Two of these a year, both for one rover. The part is the contact under the belly through which the vehicle charges at its dock.

Take the plate's centre as datum. It lies against a flat belly 36 mm above ground and is held by two M3 screws, 65 mm ahead of and behind the centre. Their heads are 5.7 mm wide and 1.65 mm high, and one screw also carries the current inward. The second contact's centre is 70 mm to the side, at the opposite pole.

A sprung dock pin presses from below, with 24 V and up to 6 A. It may land 10 mm to either side and 50 mm forward or back. Everything, heads included, must stay 30 mm above ground. Expect rain and grit.

The pin slides on a flat face and needs a good conductor, so this is a plain strip of copper, laser-cut from 0.91 mm sheet. Its edges are brushed and the contact face polished.

The width is 30 mm: the pin's 10 mm of error leaves 5 mm for its own tip, and 40 mm stays open to the other pole. At 150 mm long, with holes 130 mm apart, there is 62 mm of free run each way before a screw head, against 50 mm asked. On its way in the pin can ride over one of these low heads.

Thickness is no electrical limit. Over 130 mm the resistance is about 0.08 milliohm, so 6 A loses 0.5 mV. Thin sheet helps the clearance: 36 - 0.91 - 1.65 leaves 33.4 mm under the heads. The corners have a 5 mm radius and the holes are 3.4 mm.

CAD program (build123d, mm):

```python
"""Charging plate."""

from build123d import *

PLATE_W = 30
PLATE_L = 150
PLATE_T = 0.91
PLATE_R = 5
PLATE_PITCH = 130
M3_CLEAR = 3.4
LOW = (Align.CENTER, Align.CENTER, Align.MIN)
CUT = Mode.SUBTRACT


def rods(d, zs, places=((0, 0),), mode=Mode.ADD):
    with Locations(*[(x, y, min(zs)) for x, y in places]):
        Cylinder(d / 2, abs(zs[1] - zs[0]), align=LOW, mode=mode)


def slab(w, length, r, zs, at=(0, 0), mode=Mode.ADD):
    with BuildSketch(Plane(origin=(*at, min(zs)))) as outline:
        RectangleRounded(w, length, r)
    extrude(outline.sketch, abs(zs[1] - zs[0]), mode=mode)


with BuildPart() as plate:
    slab(PLATE_W, PLATE_L, PLATE_R, (0, PLATE_T))
    rods(M3_CLEAR, (0, PLATE_T), [(0, e * PLATE_PITCH / 2) for e in (-1, 1)], CUT)

result = plate.part
```
